End cover that carries a motor's rear bearing. Distances in mm outwards from the frame's end face:

- Frame bore 175.00, which centres the cover.
- Bearing, 52 outside, at 4.6 to 19.6; it must slide as the shaft grows. A spring washer fills the space to 22.0.
- Shaft seal, 40 outside, at 23 to 30.
- Four M6 tie bolts at radius 99, at 45°, 135°, 225° and 315°. They come along the outside of the frame, each between two ribs that back the cover out to radius 104, and end at 10.
- A sheet cowl, inner radius 109, is held by three radial M4 screws at 8, at 30°, 150° and 270°.
- A fan turns outside: stay within 42 inside radius 26, and within 30 beyond it.
- Cooling air passes between cover and cowl; a 12 mm finger must not get past to the fan. The frame's fins, 13 apart, stop it except beside the tie bolts and at 157.5° and 165°, where two fins are cut down to radius 102 and 98.
- Spray and damp. 6,000 a year.

Bearing, seal and frame must share one axis, so a single casting carries all three seats. It is die-cast in A380, turned, drilled and painted, with the seats masked.

A 174.98 mm spigot, 4 mm long, enters the frame with 0.02 mm of play. The bearing bore is 52 mm and lets the outer ring slide. Its floor at 22 mm backs the spring washer, and the 40 mm seal bore continues beyond it.

The wall is a shallow cone about 3.6 mm thick, which brings the hub out under the fan without a heavy boss. Four ears, 9 mm thick, are tapped M6 for the tie bolts, so no nuts are needed: 1.5 diameters of thread in aluminium. Three lugs reach the cowl and are tapped M4.

Between ears and lugs the rim is open for air. A short rib on each side of every ear narrows the opening against fingers. Two more ribs of the same size, at 157.5° and 165°, stand in line with the frame's two low fins. Without them the opening there is about 14 mm wide, and a 12 mm finger reaches the fan; they leave about 11 mm.

CAD program (CadQuery, mm):

```python
"""Rear shield. Z is the shaft's axis; the frame's end face is at z = 92, and outwards is towards z = 0."""

from math import cos, radians, sin, tan
import cadquery as cq

COWL_R = 110
COWL_T = 1
COWL_SCREW_AT = 84
FRAME_FROM = 92
TIE_R = 99
TIE_EAR = 9
TIES = [(TIE_R * cos(radians(a)), TIE_R * sin(radians(a))) for a in range(45, 360, 90)]
GUARD_ANGLE = 8.5  # from a tie bolt to the guard ribs beside it
LOW_FINS = (157.5, 165)  # where the frame's fins are cut down, and a guard rib stands in line with each
SPIGOT, SPIGOT_D, LEAD_IN = 4, 174.98, 0.8
REAR_HUB = 60
REAR_SEAL_AT = 62
REAR_SEAL_D = 40
WAVE_AT = 70
REAR_BEARING = (25, 52, 15)
STOCK = 0.5  # left on cast faces that are machined
PITCH = {2.5: 0.45, 4: 0.7, 5: 0.8, 6: 1, 8: 1.25}
TO_X = cq.Location((0, 0, 0), (0, 1, 0), 90)


def outline(*points):
    """A face through (x, y) or (x, y, corner radius) points."""
    corners = [p[:2] for p in points]
    sketch = cq.Sketch().polygon([*corners, corners[0]])
    for p in points:
        if len(p) > 2:
            corner = cq.selectors.NearestToPointSelector((p[0], p[1], 0))
            sketch = sketch.reset().vertices(corner).fillet(p[2])
    return sketch.reset()


def turned(*points):
    """A solid about Z through (radius, z) or (radius, z, corner radius) points."""
    return cq.Workplane("XZ").placeSketch(outline(*points)).revolve(360, (0, 0, 0), (0, 1, 0))


def ring(bore, outside, z0, z1):
    return turned((bore / 2, z0), (outside / 2, z0), (outside / 2, z1), (bore / 2, z1))


def peg(d, z0, z1, draft):
    """A boss or core pin, d across at z0, that narrows towards z1."""
    return turned((0, z0), (d / 2, z0), (d / 2 - abs(z1 - z0) * tan(radians(draft)), z1), (0, z1))


def mouth(d, width=LEAD_IN, angle=45):
    """The chamfer at the mouth of a bore that runs down from z = 0."""
    deep = (width + 1) / tan(radians(angle))
    return turned((0, -deep), (d / 2 - 1, -deep), (d / 2 + width, 0), (0, 0))


def tap_drill(d, pitch):
    return round(round((d - pitch) / 0.05) * 0.05, 2) if d < 14 else (d - pitch) // 0.25 * 0.25


def tapped(d, depth, pitch=None):
    """A thread from z = 0 downwards, drilled three pitches deeper."""
    pitch = pitch or PITCH[d]
    r, floor = tap_drill(d, pitch) / 2, depth + 3 * pitch
    return turned((0, -floor - 0.6 * r), (r, -floor), (r, -depth), (d / 2, -depth), (d / 2, 1), (0, 1))


COWL_SCREWS = [
    cq.Location((0, 0, 0), (0, 0, 1), a) * cq.Location((COWL_R, 0, COWL_SCREW_AT)) * TO_X
    for a in range(30, 360, 120)
]


def rounded_pads(z, radius, count, start, length, width, corner):
    """Rounded rectangles around the axis, ready to extrude from z."""
    return (
        cq.Workplane("XY", origin=(0, 0, z))
        .polarArray(radius, start, 360, count)
        .rect(length - 2 * corner, width - 2 * corner)
        .offset2D(corner)
    )


def shield_ears(z, length, core):
    """Cored ears for the tie bolts, drafted away from the joint face at z."""
    ears = rounded_pads(z, TIE_R - 3, 4, 45, 20, 15, 4).extrude(length, taper=2)
    for x, y in TIES:
        ears = ears.cut(peg(core, z + length, z, 3).translate((x, y, 0)))
    return ears


def rear_shield_room():
    joint = FRAME_FROM + SPIGOT + STOCK
    return turned(
        (0, REAR_HUB), (16.4, REAR_HUB), (16.6, REAR_SEAL_AT + STOCK), (19.3, REAR_SEAL_AT + STOCK),
        (19.7, WAVE_AT + STOCK), (24.9, WAVE_AT + STOCK), (25.7, 88), (30, 88),
        (30.8, 70.2, 1.5), (84.2, 79.6, 3), (84.8, joint), (0, joint),
    )


def rear_shield_casting():
    face, joint = FRAME_FROM + STOCK, FRAME_FROM + SPIGOT + STOCK
    shield = turned(
        (0, REAR_HUB), (24.5, REAR_HUB), (24.8, 65.5, 1), (30, 66.5), (88, 76.5, 6),
        (89.5, face), (88, face), (87.85, joint), (0, joint),
    )
    shield = shield.union(shield_ears(face, -TIE_EAR - STOCK, 4.7))
    # lugs for the cowl
    lugs = rounded_pads(face, COWL_R - 13, len(COWL_SCREWS), 30, 23.9, 9.5, 1.5).extrude(-14, taper=1.5)
    shield = shield.union(lugs)
    # ribs that keep fingers from the fan
    beside_ties = [(45 + side * GUARD_ANGLE, len(TIES)) for side in (-1, 1)]
    for start, count in beside_ties + [(a, 1) for a in LOW_FINS]:
        ribs = (
            cq.Workplane("XY", origin=(0, 0, face))
            .polarArray(TIE_R - 3, start, 360, count)
            .slot2D(22, 3.4)
            .extrude(-TIE_EAR, taper=1.6)
        )
        shield = shield.union(ribs)
    return shield.cut(rear_shield_room())


shield = (
    rear_shield_casting()
    .cut(ring(SPIGOT_D, 240, FRAME_FROM, 100))
    .cut(ring(150, 240, FRAME_FROM + SPIGOT, 100))
    .cut(ring(0, REAR_SEAL_D, REAR_SEAL_AT, WAVE_AT))
    .cut(mouth(REAR_SEAL_D).translate((0, 0, WAVE_AT)))
    .cut(ring(0, REAR_BEARING[1], WAVE_AT, 90))
)
tie_holes = cq.Workplane("XY", origin=(0, 0, FRAME_FROM)).pushPoints(TIES).circle(3).extrude(-TIE_EAR)
shield = shield.cut(tie_holes)
for at in COWL_SCREWS:
    screw = tapped(4, 10).val().moved(at * cq.Location((0, 0, -COWL_T)))
    shield = shield.cut(cq.Workplane(obj=screw))

result = shield
```
